Two gripper jaws must open together from one screw. Your part rides on the screw's nut and drives both.

Take the screw's axis as datum. Each jaw carries a toothed sector, module 1, 20° pressure angle, 13 mm pitch radius and 10 mm wide, with its pivot 20 mm to one side of the axis. The bronze nut is 12.4 mm long with an M9 × 0.75 outside thread. Guide faces lie 9 mm above and below the axis. Thrust collars on the screw stand 23.4 mm apart, and the part travels 8.7 mm between them.

At full grip each sector pushes back with 980 N along the screw. The mechanism is greased, indoors, and is used all day. One per gripper, 24 a year.

Both pitch lines must lie 20 - 13 = 7 mm from the screw, so one block with teeth on two opposite sides drives both jaws. The sectors squeeze it with 980 × tan 20° = 360 N each, and these forces cancel inside it.

Collars and travel leave 14.7 mm of length. I take four tooth pitches, 12.6 mm. The point of contact wanders 4.4 mm from the middle and the block reaches 6.3, so teeth stay engaged at both ends.

It is 16 mm over the teeth and 17.8 mm wide, with 0.1 mm to each guide face, which keeps it from turning with the screw. The nut's thread leaves 1.25 mm under the tooth roots.

A tooth sees about 980 / (10 × 1 × 0.35) = 280 MPa at its root. The all-day rubbing asks for a hard flank, so I mill 42CrMo4, cut the teeth with a module 1 cutter, and harden it.

The part in FreeCAD (millimetres):

```python
"""Rack."""

import math

import FreeCAD as App
import Part
from FreeCAD import Vector

JAW_PIVOT = (-4, 20)
NX = Vector(-1, 0, 0)
PRESSURE_ANGLE = math.radians(20)


def rack_gap(module, line, way=1):
    """The gap between two teeth of a rack whose pitch line lies at that y; way: along y, where the teeth point."""
    half = [(math.pi * module / 4 + h * math.tan(PRESSURE_ANGLE), line + way * h) for h in (-1.25 * module, 1.2 * module)]
    points = [Vector(x, y, 0) for x, y in half] + [Vector(-x, y, 0) for x, y in half[::-1]]
    return Part.Face(Part.makePolygon(points + points[:1]))


JAW_STOP_LOW = 9
MODULE = 1
TEETH = 26
SECTOR_R, TOOTH_PITCH = MODULE * TEETH / 2, math.pi * MODULE
RACK_LINE = JAW_PIVOT[1] - SECTOR_R
RACK_END = 2 * TOOTH_PITCH
RACK_HALF = JAW_STOP_LOW - 0.1
NUT_D = 9

gap = rack_gap(MODULE, RACK_LINE).translated(Vector(0, 0, -RACK_HALF)).extrude(Vector(0, 0, 2 * RACK_HALF))
rack = Part.makeBox(
    2 * RACK_END, 2 * (RACK_LINE + MODULE), 2 * RACK_HALF,
    Vector(-RACK_END, -(RACK_LINE + MODULE), -RACK_HALF),
)
for side in (0, 180):
    for k in range(-2, 3):
        tool = gap.translated(Vector(k * TOOTH_PITCH, 0, 0))
        rack = rack.cut(tool.rotated(Vector(0, 0, 0), Vector(0, 0, 1), side))
rack = rack.cut(Part.makeCylinder(NUT_D / 2, 2 * RACK_END + 0.6, Vector(RACK_END + 0.3, 0, 0), NX))

result = rack.removeSplitter()
Part.show(result)
```
